An ultrasonic atomiser hangs in a bath of disinfectant from the lid above it, and this part sets how deep.
- Above: a PVC lid, 12 mm thick, with an M5 x 20 countersunk screw from its top. A 1 mm nylon washer lies under the lid.
- Below: the atomiser, 620 g, with an upright M5 stud 8 mm long in the middle of its top face.
- That face must lie 141 mm below the lid's underside.
- The rings of the atomiser's three discs leave 30 mm free in the middle.
- The lower end stands in chlorine solution or hydrogen peroxide, the rest in warm mist.
- Technicians unscrew the atomiser by hand to replace it.
- Quantity: 400 a year.

The load is only 6 N, so corrosion and service decide. I use 316 stainless bar, since a plastic rod's threads would wear at each change of atomiser. It stands up to hydrogen peroxide, but chlorine solution pits it in time, first in the narrow gaps round the stud. So the bath must be drained and the rods rinsed with water after each use of chlorine, and a rod with pits is replaced when its atomiser is changed. Stainless threads can also seize on each other: the stud gets a smear of PFPE grease, and one hand holds the rod while the other turns the atomiser, or the lid's screw may come loose instead.

The length is 141 less the washer: 140 mm. A saw, a drill and a tap make the whole part.

At 10 mm diameter there is 2.5 mm of metal outside each M5 thread, and 10 mm of free space between the rod and the disc rings. Both threads are 12 mm deep. The stud goes in 8 mm, so the atomiser's face seats on the rod's end before the stud bottoms; the lid's screw reaches 7 mm. Both ends are the same, so the rod fits either way up.

CAD program (OpenSCAD, mm):

```openscad
// Atomiser stay, upright as it hangs; z = 0 is its lower end, on the atomiser's top face.

$fn = 96;

STAY_D = 10;
STAY_L = 140;
PITCH = 0.8;  // M5

d = 5;
depth = 12;
eps = 0.01;

// Sunk from z = 0 along -z.
module hole(d, depth) {
    translate([0, 0, -depth])
        cylinder(d = d, h = depth + eps);
}

// Blind thread, drilled three pitches deeper.
module tapped(d, depth) {
    hole(d, depth);
    hole(d - PITCH, depth + 3 * PITCH);
}

difference() {
    cylinder(d = STAY_D, h = STAY_L);

    translate([0, 0, STAY_L])
        tapped(d, depth);
    mirror([0, 0, 1])
        tapped(d, depth);
}
```
